This bracket holds the robot's 27-inch monitor, the front cover and a microphone ring. Datum is the middle of the monitor's back; v runs up along it, u across. The monitor leans back 15°.

The monitor (5 kg) has M6 threads on a 200 mm square. The front cover with its glass, about 5 kg, ends in M4 bosses at u ±70, v ±365, level with the monitor's back. Side plates from the frame lie against the bracket's sides at u ±120, with M5 screws at v -240 and 150, 21.5 mm behind the datum. The ring's board, with M3 holes at u ±26, has its underside centred at v 479, 31 mm behind the datum, and faces up along v, tipped 5° toward the monitor's front.

Visitors press the screen with 30 N, up to 300 mm above its middle. Sockets and cables on the monitor's back need access. 300 a year.

One folded sheet can meet all four neighbours, so their positions come from one laser cut and not from stacked brackets. I use 3 mm 5052 aluminium, which folds well and keeps weight down high in the robot.

The web lies flat on the monitor's back and on the cover's bosses, 770 mm long to reach them. Along both sides, 710 mm long flanges turn back by 32 mm. They make the web stiff against a finger's press and put the M5 clinch nuts where the side plates arrive, 240 mm apart outside.

At the top an 80 mm wide neck runs up to v 453 and ends in a tab bent by 85°, which gives the ring its tilt. Clinched standoffs lift the board to its height above the tab.

Four windows of 140 × 120 mm leave the monitor's sockets open and save weight; the M6 holes lie outside them.

The model, in FreeCAD:

```python
"""Display carrier. The origin lies 34.5 in front of the middle of the monitor's back; x runs along u, y along v, and z points out of the screen. Its holes take VESA MIS-F 200 x 200, M6."""

import math
import FreeCAD as App
import Part
from FreeCAD import Vector

LEAN = 15
DISPLAY_BACK = -34.5
VESA = (200, 200)
VESA_SCREW = 6
BOSSES = [(u, v) for u in (-70, 70) for v in (-365, 365)]
MIC_TILT = 10
MIC_ALONG = 26
SHEET, BEND_R = 3, 4  # thickness and inner bend radius
POST = 30
POST_X = 105
CARRIER_W, CARRIER_L, CARRIER_FLANGE, CARRIER_NECK, NECK_W, MIC_TAB = 2 * POST_X + POST, 770, 32, 453, 80, 40
CHEEK_VS = (-240, 150)
CHEEK_W = -56
CLEAR = {3: 3.4, 4: 4.5, 5: 5.5, 6: 6.6, 8: 9}
CLINCH = {4: (5.4, 7.9, 2), 5: (6.4, 8.7, 2), 6: (8.7, 11, 4)}  # hole, body, height
STANDOFF_HOLE = {3: 4.2, 4: 7.1}
X, Y, Z = Vector(1, 0, 0), Vector(0, 1, 0), Vector(0, 0, 1)


def square(wide, deep):
    return [(i * wide / 2, j * deep / 2) for i in (-1, 1) for j in (-1, 1)]


def drill(shape, d, points, way, depth):
    return shape.cut([Part.makeCylinder(d / 2, depth, point, way) for point in points])


def flange(edge, out, toward, width, length, t=SHEET, r=BEND_R, angle=90):
    """A bend and its leg. edge: the middle of the sheet's edge, on the face that lies inside the bend."""
    along = out.cross(toward)
    start = edge - along * (width / 2)

    def spot(radius, a, on=0):
        c, s = math.cos(math.radians(a)), math.sin(math.radians(a))
        return start + out * (on * c + radius * s) + toward * (r + on * s - radius * c)

    inner = Part.Arc(spot(r, 0), spot(r, angle / 2), spot(r, angle)).toShape()
    leg = Part.makePolygon([spot(r, angle), spot(r, angle, length), spot(r + t, angle, length), spot(r + t, angle)])
    outer = Part.Arc(spot(r + t, angle), spot(r + t, angle / 2), spot(r + t, 0)).toShape()
    root = Part.LineSegment(spot(r + t, 0), spot(r, 0)).toShape()
    return Part.Face(Part.Wire([inner] + leg.Edges + [outer, root])).extrude(along * width)


CARRIER_BACK = DISPLAY_BACK - SHEET
MIC_BEND = 90 - LEAN + MIC_TILT
MIC_SEAT = App.Placement(Vector(0, CARRIER_NECK, CARRIER_BACK - BEND_R), App.Rotation(X, -MIC_BEND)) * App.Placement(Vector(0, MIC_ALONG, BEND_R), App.Rotation())  # underside of the carrier's tab, below the ring's middle
MIC_SCREWS = [(x, 0) for x in (-26, 26)]

web = CARRIER_W - 2 * (SHEET + BEND_R)
carrier = Part.makeBox(web, CARRIER_L, SHEET, Vector(-web / 2, -CARRIER_L / 2, CARRIER_BACK))
carrier = carrier.fuse(Part.makeBox(NECK_W, CARRIER_NECK, SHEET, Vector(-NECK_W / 2, 0, CARRIER_BACK)))
for v in (-230, -50, 130, 280):
    window = Part.makeBox(140, 120, SHEET, Vector(-70, v - 60, CARRIER_BACK))
    window = window.makeFillet(20, [e for e in window.Edges if e.BoundBox.ZLength > SHEET / 2])
    carrier = carrier.cut(window)
carrier = drill(carrier, CLEAR[VESA_SCREW], [Vector(u, v, DISPLAY_BACK) for u, v in square(*VESA)], -Z, SHEET)
carrier = drill(carrier, CLEAR[4], [Vector(u, v, DISPLAY_BACK) for u, v in BOSSES], -Z, SHEET)

legs = [flange(Vector(side * web / 2, 0, CARRIER_BACK), X * side, -Z, CARRIER_L - 60, CARRIER_FLANGE - SHEET - BEND_R) for side in (-1, 1)]
legs.append(flange(Vector(0, CARRIER_NECK, CARRIER_BACK), Y, -Z, NECK_W, MIC_TAB, angle=MIC_BEND))
carrier = carrier.multiFuse(legs).removeSplitter()

for side in (-1, 1):
    carrier = drill(carrier, CLINCH[5][0], [Vector(side * CARRIER_W / 2, v, CHEEK_W) for v in CHEEK_VS], X * -side, SHEET)
mic_down = MIC_SEAT.Rotation.multVec(-Z)
carrier = drill(carrier, STANDOFF_HOLE[3], [MIC_SEAT.multVec(Vector(x, y, SHEET)) for x, y in MIC_SCREWS], mic_down, SHEET + 1)

result = carrier
Part.show(result)
```
